The outer end of a clock mainspring has a 4.4 mm round eye in its 0.3 mm strip. Design the piece that holds this eye to the inside of a brass drum with a 38 mm bore and a 1 mm wall, drilled 2 mm. At full wind the spring pulls with 19 N along the wall, and it also draws inward, which must not unhook it. The eye has to slip on by hand before the drum is closed. Inside, the next coil leaves 1.4 mm from the wall; outside, 1.6 mm is free. It must never work loose, and 150 a year are needed.

A bent tongue or a plain pin would let the strip slide off as it draws inward, so this is a small headed stud. The head is 4.2 mm across and passes through the 4.4 mm eye. Under it is a 2.8 mm neck. Once the spring pulls, the eye shifts against the neck and the head overlaps the strip.

The neck is 0.45 mm long for a 0.3 mm strip, and the head is 0.5 mm thick. Together they stand about 1 mm into the drum, inside the 1.4 mm allowed.

A 1.95 mm shank goes through the wall, and its end is peened to a head 3.2 mm across and 0.4 mm high. The neck, wider than the hole, is the shoulder that the peening pulls against. Mild steel turns easily and spreads under the hammer without cracking. Stress does not set the size: 19 N on 3 mm² is 6 MPa in shear.

The part in build123d (millimetres):

```python
"""Barrel hook."""

from build123d import *

PLAY = 0.05
DRUM_D = 40
DRUM_WALL = 1
HOOK_SHANK = 2
HOOK_NECK = 2.8
HOOK_HEAD = (4.2, 0.5)


def stepped(*lands, bore=0, edge=0.2):
    """The half section of a shaft or bush from its lands of (diameter, length), with both ends broken."""
    points, z = [], 0
    for d, length in lands:
        points += [(d / 2, z), (d / 2, z + length)]
        z += length
    first, last = lands[0][0] / 2, lands[-1][0] / 2
    return [(bore / 2, 0), (first - edge, 0), (first, edge), *points[1:-1], (last, z - edge), (last - edge, z), (bore / 2, z)]


DRUM_BORE = DRUM_D - 2 * DRUM_WALL
WALL_SEAT = DRUM_BORE / 2 - 0.05
WALL_HOOK = [(HOOK_NECK, 0.45), HOOK_HEAD]
PEENED = (3.2, 0.4)
BARREL_HOOK = stepped(PEENED, (HOOK_SHANK - PLAY, DRUM_D / 2 - WALL_SEAT), *WALL_HOOK)
profile = BARREL_HOOK

with BuildPart() as part:
    with BuildSketch(Plane.XZ):
        Polygon(*profile, align=None)
    revolve(axis=Axis.Z)

result = part.part
```
